Design the pulley that drives the tool's twist axis. A 9 mm HTD 5M belt comes from a 20-tooth motor pulley, and we want 2:1 reduction. Peak torque here is 0.7 N m.

Datum is the face of the shim against which the pulley sits; outboard is positive. The shaft is 10 mm and ends at +9. Its 3 mm wide key stands 1.2 mm proud, from 0 to +8. The belt's centre runs at +1. Inboard, a fixed bearing boss of 44 mm diameter reaches up to -4.2, its 40 mm snap ring to -3.3, its 37 mm bearing to -2, and a turning sleeve, 29 mm over its retaining ring, to -0.5. The shaft's own bearing sits in that sleeve, from -5.5 to -0.5. A fixed body 77 mm across ends at -7. The cover's inside is at +10.5, and one of its screw bosses leaves 35 mm of radius. Dry room, 600 a year.

Two to one from 20 teeth means 40, which gives 62.5 mm over the tips. The belt has to run almost above the bearing, so the pulley is hollowed from its inboard side: a recess 46 mm across and 6.5 mm deep swallows the boss with 1 mm all round. That keeps the belt's pull about 4 mm from the middle of the shaft's own bearing.

What remains is a 7.5 mm thick web with the 10 mm bore and keyway. There is no hub for a set screw, so an M3 goes in through the root of a groove and bears on the key. At 0.7 N m the key sees only 140 N.

The toothed face is 11 mm, 1 mm more than the belt on each side. One flange of 68 mm is turned on. At the other end a thin lip is rolled over a separate ring once the grooves are milled. I turn it from 6061-T6, which is light.

The part in CadQuery (millimetres):

```python
"""Twist pulley. z = 0 is the flange's inboard face and +z points outboard; the shim's face, the brief's datum, lies at z = 6.5."""

import math
import cadquery as cq

CHAMFER = 0.3
KEY_PROUD, KEY_CLEAR = 1.2, 0.2  # low parallel keys under the pulleys
DRILL_POINT = 0.3  # height of a 118 degree point, in diameters
BELT_PITCH = 5
PITCH_LINE = 0.57
PULLEY_FACE = 11
GROOVE_DEEP, GROOVE_ROOT, GROOVE_FLANK, GROOVE_TIP = 2.16, 1.6, 6, 0.48  # the HTD 5M groove: depth, root radius, flank angle and tip radius
RING_THICK, LIP_WALL, LIP_ROLLED = 1, 1, (0.8, 0.7)  # the rolled lip's overlap and height
PULLEY_SCREW = 3
TEETH, BORE, KEY = 40, 10, 3
RECESS_D, RECESS_DEEP = 46, 6.5
FLANGE_THICK = 2


def polar(radius, angle, centre=(0, 0)):
    return (centre[0] + radius * math.cos(math.radians(angle)), centre[1] + radius * math.sin(math.radians(angle)))


def belt_arcs(circles):
    """The arcs (start, middle, end) of a belt that runs anticlockwise round circles (u, v, radius); it passes behind those of negative radius."""
    runs = [math.degrees(math.atan2(b[1] - a[1], b[0] - a[0]) + math.asin((a[2] - b[2]) / math.dist(a[:2], b[:2])))
            for a, b in zip(circles, circles[1:] + circles[:1])]
    bends = []
    for (u, v, r), arrive, leave in zip(circles, runs[-1:] + runs[:-1], runs):
        sweep = (leave - arrive) % 360 - (360 if r < 0 else 0)
        bends.append([polar(r, arrive + sweep * share - 90, (u, v)) for share in (0, 0.5, 1)])
    return bends


def drill(start, d, depth):
    """A drill that enters at x = start and goes toward the axis, at the set screw's height."""
    r, end = d / 2, start - depth
    return (
        cq.Workplane("XY", origin=(0, 0, set_screw_z))
        .polyline([(start, 0), (start, r), (end, r), (end - d * DRILL_POINT, 0)])
        .close()
        .revolve(360, (0, 0, 0), (1, 0, 0))
    )


pulley_d = round(TEETH * BELT_PITCH / math.pi - 2 * PITCH_LINE, 2)
flange_d = math.ceil(pulley_d) + 5
collar_d = math.floor(pulley_d - 2 * GROOVE_DEEP) - 1  # the seat of the ring, which stays clear of the grooves' roots
teeth_end = FLANGE_THICK + PULLEY_FACE
top = teeth_end + RING_THICK
set_screw_z = (RECESS_DEEP + teeth_end) / 2

# a tip radius, the root radius and the other tip radius of every groove
rim, flank = pulley_d / 2, math.radians(GROOVE_FLANK)
root = rim - GROOVE_DEEP + GROOVE_ROOT
aside = math.degrees(flank + math.asin((GROOVE_ROOT + GROOVE_TIP - root * math.sin(flank)) / (rim - GROOVE_TIP)))
circles = []
for k in range(TEETH):
    angle = 360 * k / TEETH
    circles += [
        (*polar(rim - GROOVE_TIP, angle - aside), GROOVE_TIP),
        (*polar(root, angle), -GROOVE_ROOT),
        (*polar(rim - GROOVE_TIP, angle + aside), GROOVE_TIP),
    ]
bends = belt_arcs(circles)

# flange, toothed face and collar
flange = cq.Workplane("XY").circle(flange_d / 2).extrude(FLANGE_THICK).edges("%CIRCLE").chamfer(CHAMFER)
teeth = cq.Workplane("XY", origin=(0, 0, FLANGE_THICK)).moveTo(*bends[-1][2])
for start, middle, end in bends:
    teeth = teeth.lineTo(*start).threePointArc(middle, end)
teeth = teeth.close().extrude(PULLEY_FACE)
collar = cq.Workplane("XY", origin=(0, 0, teeth_end)).circle(collar_d / 2).extrude(RING_THICK)

# recess and bore
r, recess_r = BORE / 2, RECESS_D / 2
inside = (
    cq.Workplane("XZ")
    .polyline([
        (0, 0),
        (recess_r + CHAMFER, 0),
        (recess_r, CHAMFER),
        (recess_r, RECESS_DEEP),
        (r + CHAMFER, RECESS_DEEP),
        (r, RECESS_DEEP + CHAMFER),
        (r, top - CHAMFER),
        (r + CHAMFER, top),
        (0, top),
    ])
    .close()
    .revolve(360, (0, 0, 0), (0, 1, 0))
)
keyway = cq.Workplane("XY").box(r + KEY_PROUD + KEY_CLEAR, KEY, top, centered=(False, True, False))

# the set screw bears on the key; it goes in at the root of a groove
mouth = r + 12
key_way = drill(rim, 2 * GROOVE_ROOT, rim - mouth)
set_screw = drill(mouth, PULLEY_SCREW, mouth - r + 0.5)

# the rolled lip
over, high = LIP_ROLLED
lip = (
    cq.Workplane("XY", origin=(0, 0, top))
    .circle(collar_d / 2 + over)
    .extrude(high)
    .faces(">Z")
    .edges()
    .fillet(0.5)
    .faces(">Z")
    .workplane()
    .hole(collar_d - 2 * LIP_WALL)
)

result = (
    flange.union(teeth)
    .union(collar)
    .cut(inside)
    .cut(keyway)
    .cut(key_way)
    .cut(set_screw)
    .union(lip)
)
```
